Two plates join the inner column of a telescopic mast to its guide axles, one on each face of the column. The datum is the lower axle on the column's side; x runs away from it across the mast, z up.

- Four axles in 12 mm metal sleeves: (0, 0), (94.6, 0), (0, 140), (94.6, 140).
- M5 bolts: through the column at (25.3, 24) and (25.3, 114); for a rope at (75.3, 24), 60 N; for a cable clip at (89.3, 76).
- From that clip, three leads in a bundle under 10 mm thick pass through one plate at (73, 51) and into the column.
- The winch pulls down on the axle at (94.6, 0) with 727 N, shared by both plates. Its rope holds the axle 13.3 mm off the middle between the plates, whose own middles lie 58.8 mm apart.
- Flange tips of the outer stage slide past at x −14.7 to −11.7 and 106.3 to 109.3, 8.4 mm from the column's face. The plate must keep the column from rubbing there.
- A fixed rod limits the plate to z −10.25 on the column's side.
- Nothing may pass x −14.7 or 109.3. Cross ties of the outer stage lie at 109.3, and the guide bearings on the axles have 0.7 mm of play each way along x.
- Four a year.

The plate is a link and a sliding face at once. Acetal slides on metal without grease, and a router cuts the whole outline from sheet.

At 8 mm thick it leaves 0.4 mm to the flange tips. Extruded sheet sold as 8 mm can be thicker by more than that gap, so it is faced to 8.0 mm, and nothing over, before the outline is cut. It is 121 mm wide, so that it backs 1.5 of the 3 mm of each tip.

A wider plate would back more of them, but with the bearings' play the plate can shift 0.7 mm and lean a little, which moves its edges by 0.8 mm. If they stood only 0.5 mm inside the limits, it could pass these by 0.3 mm and rub on the ties. So the edges lie 1.5 mm inside, at x −13.2 and 107.8 (`half` = 60.5). The plate then stays 0.7 mm inside the limits, and still backs 0.7 mm of one tip when the play is all taken up towards the other.

The axles' holes are 12.1 mm. The sleeves pass through, so the axles clamp metal and not plastic. The plate nearer the winch's rope takes 727 × (29.4 + 13.3) / 58.8 = 528 N. They press on 12 × 8 mm, or 5.5 MPa.

The lower edge lies at the rod's limit on the column's side. Under the pulled axle it drops to z −15 and leaves 9 mm of material below the hole.

A window of 42 x 76 mm lets the leads through and saves mass. If the strip under it carried the whole pull alone, 528 × 54 / (8 × 51²/6) = 8.2 MPa, little for acetal.

The model, in CadQuery:

```python
"""Carriage plate. It reaches further down round the axle that the winch pulls on.

Drawn flat: x from the mast's middle, y the height above the floor, z the thickness.
The brief's datum, the lower axle on the column's side, lies at x = -47.3, y = 136.
"""

import cadquery as cq

SHEET = 3
PLAY = 0.1                                  # what the axles' holes are wider than their sleeves
M3 = 3
M4 = 4
M5 = 5
M6 = 6
M8 = 8
NO_10 = 4.83
FREE = {M3: 3.4, M4: 4.5, M5: 5.5, M6: 6.6, M8: 8.4, NO_10: 5.1}
SPACER_D = 9.5
CHANNEL_HALF = 62
COLUMN_AT = -37
CARRIAGE_T = 8
GUIDE_D = 22
GUIDE_HUB = 12
CHANNEL_PLAY = 0.7
CARRIAGE_GUIDES = [(e * (CHANNEL_HALF - SHEET - CHANNEL_PLAY - GUIDE_D / 2), z) for e in (-1, 1) for z in (136, 276)]
FLOOR_ROD = (COLUMN_AT, 121)
CARRIAGE_Z, CARRIAGE_TOP = FLOOR_ROD[1] + SPACER_D / 2, 288
CARRIAGE_BOLTS, ROPE_BOLT = [(-22, 160), (-22, 250)], (28, 160)
LEAD_SHEAVE_AT = (0, 812)
LEAD_SHEAVE_D = 60
LEAD_CLIP_REACH = 12
CARRIAGE_CLIP_SCREW = (LEAD_SHEAVE_AT[0] + LEAD_SHEAVE_D / 2 + LEAD_CLIP_REACH, 212)


half = CHANNEL_HALF - 1.5                   # the bearings' play moves the edges by 0.8
window = (
    cq.Workplane("XY")
    .center(14, 215)
    .rect(42, 76)
    .extrude(CARRIAGE_T)
    .edges("|Z")
    .fillet(10)
)

result = (
    cq.Workplane("XY")
    .polyline([(-half, CARRIAGE_Z), (20, CARRIAGE_Z), (30, FLOOR_ROD[1]), (half, FLOOR_ROD[1]), (half, CARRIAGE_TOP), (-half, CARRIAGE_TOP)])
    .close()
    .extrude(CARRIAGE_T)
    .edges("|Z")
    .fillet(4)
    .cut(window)
    .faces(">Z")
    .workplane(origin=(0, 0, 0))
    .pushPoints(CARRIAGE_GUIDES)
    .hole(GUIDE_HUB + PLAY)
    .faces(">Z")
    .workplane(origin=(0, 0, 0))
    .pushPoints([*CARRIAGE_BOLTS, ROPE_BOLT, CARRIAGE_CLIP_SCREW])
    .hole(FREE[M5])
)
```
